- The top fitting of a spraying drone's front left leg (left as seen from the front). It joins the leg to the airframe and comes off with the spray gear.
- Datum: the point where the leg's axis meets the airframe's flat underside.
- Airframe: one vertical M8 bolt from above, 11 mm inboard and 22 mm behind the datum, reaching 11 mm below the underside. The underside ends 25 mm from the bolt, at an edge square to the diagonal between outboard and ahead; the arm's flange beyond it slopes up and gives no firm support.
- Leg: 35 mm aluminium tube. For each millimetre down it runs 0.25 outboard and 0.13 forward.
- Side tube: 25 mm, level, running fore and aft, its axis 8 mm outboard and 29 mm below the datum. It comes from behind and ends 6 mm ahead of the datum.
- Load: 1.7 kN upward at the foot in a hard landing, 163 mm out from the datum.
- Chemicals and daily washing.
- 20,000 a year.

Three directions meet here: a level face, a leaning leg and a fore-and-aft tube. Die-cast A380 joins them in one piece; the tube seats and the bolt hole are then machined.

- The body is square to the leg's lean, about 62 mm along it and 52 mm across. Landing tips it over the edge of the airframe's underside. Square to that edge, the foot stands 154 mm outside it and the bolt 25 mm inside: 1,736 x 154/25 = 10.7 kN, if nothing else braces the leg.
- The roof is 9 mm thick for the M8 thread. If half the thread's cylinder holds, it shears at 10,700/(0.5 x 3.14 x 8 x 9) = 95 MPa, half of the 190 MPa or so that A380 bears.
- Below the roof the body is cored from the inboard side, with walls from about 3.3 mm. At the two outboard corners a core with sharp upright edges would leave only 1.7 mm, so its end is rounded to a 6 mm radius, which leaves about 4 mm.
- The leg is bonded 68 mm deep, nearly two diameters, in a 35.15 mm bore. The socket's wall is 3 mm at the mouth and thicker toward the floor.
- The side tube is glued into a bored hole in the rear wall. At 25.0 mm, the tube's own size, the hole would have no room for glue, so it is bored to 25.15 mm, with the same gap as the leg's.

The model, in build123d:

```python
"""Front left leg head. The origin is the datum, but z runs up the leaning leg and x toward the side it leans out to, so the level top face lies aslant."""

import math
from collections import namedtuple
from functools import cache
from build123d import *

BOTH = (1, -1)
UP, DOWN = (0, 0, 1), (0, 0, -1)
PITCH = {3: 0.5, 4: 0.7, 5: 0.8, 6: 1, 8: 1.25, 10: 1.5}  # ISO 261 coarse
GLUE_GAP = 0.15


def polar(r, angle):
    return (r * math.cos(math.radians(angle)), r * math.sin(math.radians(angle)))


Arm = namedtuple("Arm", "root heading pivot reach side")
FRONT_ARM = Arm((213.5, -213.5), -45, 280, 863, 1)
ARM_Z = 705
SIDE_BEAM_X = 200
SIDE_BEAM_Y = (-140, 25)
CROSS_BEAM_X = 148
Corner = namedtuple("Corner", "arm beam_y side_end inward depth")  # inward: the way along y to the frame's middle
FRONT_CORNER = Corner(FRONT_ARM, -188, SIDE_BEAM_Y[0], 1, 46)
CORNER_HALF = 42
BEAM_GRIP = 44
PAYLOAD_BOLT = 25
FRAME_BOTTOM = ARM_Z - CORNER_HALF
Leg = namedtuple("Leg", "y run bar_z tee corner")
FRONT_LEG = Leg(-218, -0.13, 396, (-52, 60), FRONT_CORNER)
LEG_X = 207
LEG_SPLAY = 0.25
LEG_D = 35
HEAD_BOX, HEAD_SEAT, HEAD_END, HEAD_SIZE = 92, 72, 140, (56, 52)  # down the leg from the frame
HEAD_EARS, HEAD_EAR_X = [(s * HEAD_SIZE[1] / 2, -HEAD_SEAT) for s in BOTH], 24
TOP_TUBE_D, SIDE_TUBE_AT, CROSS_TUBE_AT = 25, (215, 634), (100, 634)
CUT, KEEP = Mode.SUBTRACT, Mode.INTERSECT
Drilled = namedtuple("Drilled", "at along d depth tap tap_depth ream", defaults=(0, 0, 0))


def level(z, x=0, y=0):
    return Plane((x, y, z))


def facing(at, way):
    """A plane whose normal is way; its x axis lies level."""
    way = Vector(way).normalized()
    return Plane(at, x_dir=Vector(UP).cross(way) if abs(way.Z) < 0.9999 else (1, 0, 0), z_dir=way)


def both_sides(half):
    """The right half of an outline, completed by its mirror image."""
    return [*half, *((-x, y) for x, y in reversed(half))]


def outline(points, r=0, on=Plane.XY, inset=0):
    with BuildSketch(on) as sketch:
        Polygon(*points, align=None)
        if inset:
            offset(amount=-inset, kind=Kind.INTERSECTION)
        if r:
            fillet(sketch.vertices(), r)
    return sketch.sketch


def pad(w, h, r=0, on=Plane.XY, at=((0, 0),)):
    with BuildSketch(on) as sketch:
        with Locations(*at):
            RectangleRounded(w, h, r) if r else Rectangle(w, h)
    return sketch.sketch


def drafted(sketch, amount, both=False, taper=1, mode=Mode.ADD):
    """An extrusion whose sides lean in by the taper."""
    solids = []
    for face in sketch.faces():
        for way in (face.normal_at() * amount * s for s in (BOTH if both else (1,))):
            solid = Solid.extrude(face, way)
            sides = [f for f in solid.faces() if abs(f.normal_at().dot(way.normalized())) < 0.5]
            solids.append(solid.draft(sides, Plane(face.center(), z_dir=way), taper))
    add(Part() + solids if mode == KEEP else solids, mode=mode)


def spun(profile):
    """The solid of revolution of (radius, z) points."""
    return Solid.revolve(Face(Wire.make_polygon([(r, 0, z) for r, z in profile])), 360, Axis.Z)


def turned(profile, on=Plane.XY, at=((0, 0),), mode=Mode.ADD):
    add([on.location * Pos(*p) * spun(profile) for p in at], mode=mode)


def peg(d, z0, z1, draft=0, on=Plane.XY, at=((0, 0),), mode=Mode.ADD):
    """A round boss or hole, d across at z0, that narrows toward z1 by the draft."""
    tip = d / 2 - abs(z1 - z0) * math.tan(math.radians(draft))
    turned([(0, z0), (d / 2, z0), (tip, z1), (0, z1)], on, at, mode)


def tapped(at, along, size, depth):
    return Drilled(at, along, round(size - PITCH[size] + 0.01, 1), depth + 3 * PITCH[size], size, depth)


def drill(holes):
    for h in holes:
        r, point = (h.ream or h.d) / 2, 0.3 * h.d
        thread = [(h.tap / 2, -0.5), (h.tap / 2, h.tap_depth), (r, h.tap_depth)] if h.tap else [(r, -0.5)]
        turned([(0, -0.5), *thread, (r, h.depth), (0, h.depth + point)], facing(h.at, h.along), mode=CUT)


def tube_seat(d, floor, mouth, on=Plane.XY):
    """A bored seat for a bonded tube, with its lead-in."""
    r = (d + GLUE_GAP) / 2
    turned([(0, floor), (r, floor), (r, mouth - 0.5), (r + 1, mouth + 0.5), (0, mouth + 0.5)], on, mode=CUT)


BEAM_BOLT = BEAM_GRIP / 2


def arm_plan(arm, z=0):
    return Plane((*arm.root, z), x_dir=(*polar(1, arm.heading), 0))


def corner_bolts(c):
    return [(SIDE_BEAM_X, c.side_end + c.inward * BEAM_BOLT), (CROSS_BEAM_X - BEAM_BOLT, c.beam_y), tuple(arm_plan(c.arm).from_local_coords((-PAYLOAD_BOLT, 0, 0)))[:2]]


def leg_point(leg, z):
    return Vector(LEG_X + LEG_SPLAY * (FRAME_BOTTOM - z), leg.y + leg.run * (FRAME_BOTTOM - z), z)


def leg_plane(leg):
    """At the frame's underside: z up the leg, x toward the side it leans out to."""
    up = (leg_point(leg, FRAME_BOTTOM) - leg_point(leg, 0)).normalized()
    return Plane(leg_point(leg, FRAME_BOTTOM), x_dir=Vector(UP) - up * up.Z, z_dir=up)


SIDE_TUBE_Y = (FRONT_LEG.y - 6, CROSS_TUBE_AT[0] - 13)


def leg_head_top(leg):
    return Plane(leg_plane(leg).location.inverse() * Pos(leg_point(leg, FRAME_BOTTOM)))


def leg_head_holes(leg):
    plane = leg_plane(leg)
    local = lambda at, along: (plane.to_local_coords(Vector(at)), plane.to_local_coords(plane.origin + Vector(along)))
    x, z = SIDE_TUBE_AT
    holes = [tapped(*local((*corner_bolts(leg.corner)[2], FRAME_BOTTOM), DOWN), 8, 14), *(Drilled((HEAD_EAR_X, *at), (-1, 0, 0), 5, 5) for at in HEAD_EARS)]
    if leg is FRONT_LEG:
        return [*holes, Drilled(*local((x, SIDE_TUBE_Y[0] + 50, z), (0, -1, 0)), TOP_TUBE_D + GLUE_GAP, 52)]
    return [*holes, Drilled(*local((x, SIDE_TUBE_Y[1] - 50, z), (0, 1, 0)), TOP_TUBE_D, 52), Drilled(*local((x - 50, *CROSS_TUBE_AT), (1, 0, 0)), TOP_TUBE_D, 52)]


def leg_head_room(leg):
    """Cored from the inboard side."""
    w, d = HEAD_SIZE
    with BuildPart() as part:
        drafted(pad(d - 8, 130, 8, facing((-w / 2 - 12, 0, 69 - HEAD_SEAT), (1, 0, 0))), w + 8, taper=1.2)
        fillet(part.edges().group_by(Axis.X)[-1], 6)  # sharp edges would thin the casting's outboard corners
        split(bisect_by=leg_head_top(leg).offset(-9), keep=Keep.BOTTOM)
    return part.part


@cache
def leg_head_casting(leg):
    w, d = HEAD_SIZE
    plan = outline([(y, x) for x, y in both_sides([(d / 2, -w / 2 - 6), (d / 2, w / 2 - 6), (d / 2 - 6, w / 2)])], 3, level(-HEAD_SEAT))
    with BuildPart() as part:
        drafted(plan, HEAD_SEAT + 30, taper=0.7)
        split(bisect_by=leg_head_top(leg), keep=Keep.BOTTOM)
        loft([pad(w - 9, d - 5, 22, level(-HEAD_SEAT)), pad(LEG_D + 6, LEG_D + 6, 19, level(-HEAD_BOX))])
        peg(LEG_D + 9, -HEAD_SEAT, -HEAD_END, 1.2)
        loft([pad(8, 30, 2, level(-HEAD_SEAT, w / 2)), pad(7.2, 28, 2, level(30 - HEAD_SEAT, w / 2 - 0.4)), pad(2, 24, 0.6, level(42 - HEAD_SEAT, w / 2 - 2))], ruled=True)
        turned([(0, HEAD_EAR_X - 9), (4.5, HEAD_EAR_X - 8.6), (4.5, HEAD_EAR_X - 0.4), (0, HEAD_EAR_X)], Plane.YZ, HEAD_EARS)
        add(leg_head_room(leg), mode=CUT)
        peg(LEG_D - 0.6, -HEAD_END, -HEAD_SEAT - 0.4, 0.7, mode=CUT)
    return part.part


LEG_SOCKET = facing((0, 0, 0), DOWN)


@cache
def leg_head(leg):
    with BuildPart() as part:
        add(leg_head_casting(leg))
        tube_seat(LEG_D, HEAD_SEAT, HEAD_END, LEG_SOCKET)
        drill(leg_head_holes(leg))
    return part.part


piece = leg_head(FRONT_LEG)
about = Plane.XZ

with BuildPart() as part:
    add(piece.mirror(about))

result = part.part
```
